Design the box that brings two cabinet cables into the base of a spraying robot.

- Datum: middle of the box's rear face; x across, y up, z outward.
- Base: a flat face at least 156 wide, from y = −128 to 92. M5 threads on 133 × 155, and a 1 mm gasket between. A 96 × 74 window at y = −41 lets the cables and their grip through. Above it, inside the box, the base carries a battery board, 84 × 44 at y = 50, whose screws stand up to z = 12.
- Two bulkhead sockets side by side at x = ±27. Each needs a 35 × 86 opening and four M4 threads on 32 × 103, and reaches 14 behind the front face.
- Two M5 spacers inside hold a cable grip. They stand at x = ±31, y = −53, with their feet at z = 38, facing the base. Their studs are 8 long.
- Loads: plugging by hand, tugs on the cables, knocks.
- Paint mist and hosing, IP65.
- 300 a year.

The box needs a flat rim for the gasket, a flat front for two sockets and solid feet for two spacers. At 300 a year a sand casting in A356 gives all three in one piece, where a folded box would need welded seams kept tight against hosing.

The outline is 150 × 172 with R14 corners, inside the base's face. At 56 deep it leaves 42 mm behind the sockets for wiring, and 30 where the battery board's screws lie behind their upper ends. Walls are 5 mm, 4.3 round the screw hollows, the front is 6, and the sides have 1.2° of draft.

The four M5 screws sit in hollows at the corners, outside the sealed room, so no water can follow them in. Their feet are cast 11.5 thick, lose 3 when the rim is milled and are spot-faced to 7, which puts every head on cut metal. Two bosses rise from the front wall to the spacers' feet and are milled at z = 38. Their M5 threads are 10 deep and blind.

The sockets' eight M4 threads are not blind: they run right through the 6 mm front into the sealed room, and along dry screws water could creep in and break IP65. So each of these screws goes in with thread sealant, which spares the casting eight bosses behind the front. Whoever changes a socket cleans its threads and seals the screws anew.

The model, in FreeCAD:

```python
"""Connector box."""

import math
import FreeCAD as App
import Part
from FreeCAD import Vector

DRAFT = 1.2  # on sand castings
STOCK = 3  # machining stock on castings
SPOT = 1.5  # stock on small seats that are spot-faced
COVER_WALL, COVER_FOOT, COVER_SCREW = 5, 7, 5  # cast covers: wall, thickness under the screw heads, thread
COVER_THREAD = 10
PITCH = {3: 0.5, 4: 0.7, 5: 0.8, 6: 1, 8: 1.25, 10: 1.5, 12: 1.75, 16: 2, 20: 2.5}  # ISO 261 coarse
CLEAR = {3: 3.4, 4: 4.5, 5: 5.5, 6: 6.6, 8: 9, 10: 11, 16: 18, 20: 22}  # ISO 273 medium, but 18 for M16
HEAD = {3: 5.5, 4: 7, 5: 8.5, 6: 10, 8: 13, 10: 16, 16: 24}  # ISO 4762
SINK = {3: 6, 4: 8, 5: 9.5, 6: 11}  # counterbores and spot faces
POINT = math.tan(math.radians(90 - 118 / 2))  # height of a drill's point over its radius


class BOX:
    wide, high, deep = 150, 172, 56
    r, edge = 14, 8
    z = 128
    inset = 8.5


class HAN:
    """16B industrial connector."""

    y = 27
    cut = (35, 86)
    screws = (32, 103)


class BASE_GRIP:
    """Split frame that grips the harness."""

    screws = 62
    m = 5
    z = 75


class GRIP_POST:
    """Two spacers carry the frame on the connector box."""

    boss = 14
    foot = 38


def corners(at, size):
    return [at + Vector(i * size[0] / 2, j * size[1] / 2, 0) for i, j in ((1, 1), (-1, 1), (-1, -1), (1, -1))]


O = Vector(0, 0, 0)
UP = Vector(0, 0, 1)
BOX_SCREWS = corners(O, (BOX.wide - 2 * BOX.inset, BOX.high - 2 * BOX.inset))
SOCKETS = [Vector(side * HAN.y, 0, BOX.deep) for side in (1, -1)]
POST_FEET = [Vector(side * BASE_GRIP.screws / 2, BASE_GRIP.z - BOX.z, GRIP_POST.foot) for side in (1, -1)]  # in the box


def tap_drill(m, pitch=None):
    return round(m - (pitch or PITCH[m]) + 0.01, 1)


def drilled(m, depth):
    """How deep the hole under a blind thread is drilled."""
    return depth + max(3 * PITCH[m], 2)


def tapped(m, depth, at):
    """A thread at its major diameter, with the drilled hole and its point above."""
    r, end = tap_drill(m) / 2, drilled(m, depth)
    thread = Part.makeCylinder(m / 2, depth, at)
    drill = Part.makeCylinder(r, end - depth, at + UP * depth)
    point = Part.makeCone(r, 0, r * POINT, at + UP * end)
    return thread.fuse([drill, point])


def screw_seat(m, foot, at):
    """A clearance hole through a cover's foot, with its spot face."""
    hole = Part.makeCylinder(CLEAR[m] / 2, foot, at - UP * foot)
    return hole.fuse(Part.makeCylinder(SINK[m] / 2, STOCK, at))


def pocket(size, r, depth, at):
    """A milled pocket with round corners below a face."""
    outline = Part.Face(rounded_box(size[0], size[1], r, 0))
    return outline.extrude(UP * depth).translated(at - UP * depth)


def rounded_box(x, y, r, z):
    centres = corners(Vector(0, 0, z), (x - 2 * r, y - 2 * r))
    edges = []
    for k, centre in enumerate(centres):
        a = math.radians(90 * (k + 1))
        out = Vector(r * math.cos(a), r * math.sin(a), 0)
        edges.append(Part.makeCircle(r, centre, UP, 90 * k, 90 * (k + 1)))
        edges.append(Part.makeLine(centre + out, centres[(k + 1) % 4] + out))
    return Part.Wire(edges)


def teardrop(r1, r2, reach, z):
    """The outline round a circle at the origin and another at x = reach."""
    s = (r1 - r2) / reach
    c = math.sqrt(1 - s * s)
    a, b = Vector(r1 * s, r1 * c, z), Vector(reach + r2 * s, r2 * c, z)
    a2, b2 = Vector(a.x, -a.y, z), Vector(b.x, -b.y, z)
    return Part.Wire([
        Part.makeLine(a2, b2),
        Part.Arc(b2, Vector(reach + r2, 0, z), b).toShape(),
        Part.makeLine(b, a),
        Part.Arc(a, Vector(-r1, 0, z), a2).toShape(),
    ])


def mound(outline, z0, z1, edge=0, draft=DRAFT):
    """An outline drawn from z0 to z1 with draft, its far edge rounded.

    outline(by, z) gives the wire at height z, inset by that much.
    """
    by = abs(z1 - z0) * math.tan(math.radians(draft))
    part = Part.makeLoft([outline(0, z0), outline(by, z1)], True, True)
    if edge:
        part = part.makeFillet(edge, [e for e in part.Edges if abs(e.CenterOfMass.z - z1) < 0.01])
    return part


def scallops(places, m, foot, high, wall=0):
    """The drafted hollows in a cover's corners in which its screw heads sit; with a wall, the metal round them."""
    r = HEAD[m] / 2 + 1.3 + wall
    hollow = mound(lambda by, z: teardrop(r - by, r + 6 - by, 16, z), foot, high + 5, 0, -DRAFT)
    # each opens diagonally, the shortest way out through the round corner
    angles = [math.degrees(math.atan2(math.copysign(1, p.y), math.copysign(1, p.x))) for p in places]
    return [hollow.rotated(O, UP, angle).translated(place) for place, angle in zip(places, angles)]


def box_outline(by, z):
    return rounded_box(BOX.wide - 2 * by, BOX.high - 2 * by, BOX.r - by, z)


def box_skin():
    skin = mound(box_outline, -STOCK, BOX.deep + 2, BOX.edge)
    return skin.cut(scallops(BOX_SCREWS, COVER_SCREW, COVER_FOOT + SPOT, BOX.deep))


def box_room():
    room = mound(lambda by, z: box_outline(COVER_WALL + by, z), -STOCK, BOX.deep - 6, 4)
    room = room.cut(scallops(BOX_SCREWS, COVER_SCREW, -2 * STOCK, BOX.deep, 4))
    r, high = (GRIP_POST.boss + 1) / 2, BOX.deep - GRIP_POST.foot + 2
    tip = r - high * math.tan(math.radians(2))
    return room.cut([Part.makeCone(tip, r, high, foot - UP * 2) for foot in POST_FEET])


box = box_skin().cut(box_room())
box = box.common(Part.makeBox(2 * BOX.wide, 2 * BOX.high, BOX.deep, Vector(-BOX.wide, -BOX.high, 0)))
box = box.cut([screw_seat(COVER_SCREW, COVER_FOOT, at + UP * COVER_FOOT) for at in BOX_SCREWS])
box = box.cut([pocket(HAN.cut, 5, 8, socket) for socket in SOCKETS])
# M4 threads right through the front; their screws go in with thread sealant
box = box.cut([Part.makeCylinder(4 / 2, 8, at - UP * 8) for socket in SOCKETS for at in corners(socket, HAN.screws)])
box = box.cut([Part.makeCylinder((GRIP_POST.boss + 2) / 2, STOCK, foot - UP * STOCK) for foot in POST_FEET])
box = box.cut([tapped(BASE_GRIP.m, COVER_THREAD, foot) for foot in POST_FEET])

result = box.removeSplitter()
Part.show(result)
```
